- Draws a grinding wheel's quill back by 12 mm when the operator turns a hand lever, and lets it forward again under control.
- Shaft: 13.98 mm diameter with a 5 mm key. It turns through 280 degrees between stops; the 12 mm must be done after 270. Seen from the front with the quill forward, the key points up and the follower stands on the left; the shaft turns clockwise to draw the quill back.
- Follower: a hardened flat, 13.4 mm wide along the shaft, that pushes toward the shaft with up to 220 N. With the quill forward it stands 12 mm from the shaft's axis, and the cam must then leave it 0.5 mm free.
- A friction brake on the shaft holds 1 N m. The lever must stay wherever it is let go.
- A shaft shoulder and a spring bear on the front face, 10 mm in front of the follower's middle; a collar, set to suit, bears on the rear.
- Room: the quill passes 26.5 mm above the axis.
- Hand oiled. 20 a year.

The cam has to lift gently enough for the brake to hold it. Its spiral rises from 11.5 to 24 mm in 270 degrees: 0.5 mm of play, then 12 mm of stroke. That is 12.5 / 4.71 = 2.65 mm per radian on average, and 2.72 in the middle of each arc, so the follower turns it back with at most 220 N x 2.72 mm = 0.60 N m, well under the brake's 1 N m.

The last arc is cut off at the 24 mm radius, so the follower is still 0.03 mm short of its full stroke at 270 degrees and reaches it at 273. A dwell of 17 degrees follows at a constant 24 mm. The lever stops 7 degrees into it, where the load no longer turns the shaft. The stroke thus misses the 270 degrees asked for by 3. To meet them, the spiral must rise by 12.7 mm in its 270 degrees, from 11.5 to 24.2 mm, and still be cut off at 24: the stroke is then done at 269 degrees, and the follower turns the shaft back with at most 220 N x 2.77 mm = 0.61 N m. The cam's highest point still clears the quill by 2.5 mm.

It is 20 mm thick, so the 13.4 mm follower bears on its full width. The keyway points to the high side, with about 14 mm of steel above it; the thinnest wall round the bore is about 4 mm.

The flank slides under load, so it is nitrided, which hardens it with little distortion. A turned, broached disc is milled to the spiral as a chain of arcs.

CAD program (FreeCAD, mm):

```python
"""Feed cam. A slow spiral that ends in a dwell: each of its arcs is struck about the next corner of an octagon.

The origin lies on the shaft's axis, in the middle of the cam's thickness. +Z is the front and +Y is up; with the quill forward, the follower stands at -X.
"""

import FreeCAD as App
import Part
from FreeCAD import Vector
from math import cos, radians, sin

FEED = 12
CAM_R = 24
CAM_HALF = 10
CAM_PLAY = 0.5
CAM_RAMP = 270
CAM_DWELL = 20


def polar(r, angle):
    return Vector(r * cos(radians(angle)), r * sin(radians(angle)), 0)


def keyed_bore(d, span):
    # DIN 6885: width and depth in the hub
    width, deep = 5, 2.3
    height = span[1] - span[0]
    bore = Part.makeCylinder(d / 2, height, Vector(0, 0, span[0]))
    keyway = Part.makeBox(width, d / 2 + deep, height, Vector(-width / 2, 0, span[0]))
    return bore.fuse(keyway).removeSplitter()


sweep_angle = 45
step = (FEED + CAM_PLAY) * sweep_angle / CAM_RAMP
arcs = []
for k, start in enumerate(range(180, 180 + CAM_RAMP, sweep_angle)):
    centre = polar(step / 2 / sin(radians(sweep_angle / 2)), start + sweep_angle / 2 + 90)
    arcs.append([centre + polar(CAM_R - FEED - CAM_PLAY + (k + 0.5) * step, start + sweep_angle * f) for f in (0, 0.5, 1)])
nose = [polar(CAM_R + over, 180 + CAM_RAMP + angle) for over, angle in ((1, CAM_DWELL - 4), (0, CAM_DWELL))]

edges = [Part.Arc(*arc).toShape() for arc in arcs]
edges += Part.makePolygon([arcs[-1][-1]] + nose + [arcs[0][0]]).Edges
profile = Part.Face(Part.Wire(edges))
profile.translate(Vector(0, 0, -CAM_HALF))

cam = profile.extrude(Vector(0, 0, 2 * CAM_HALF))
cam = cam.common(Part.makeCylinder(CAM_R, 2 * CAM_HALF, Vector(0, 0, -CAM_HALF)))
result = cam.cut(keyed_bore(14, (-CAM_HALF, CAM_HALF)))
Part.show(result)
```
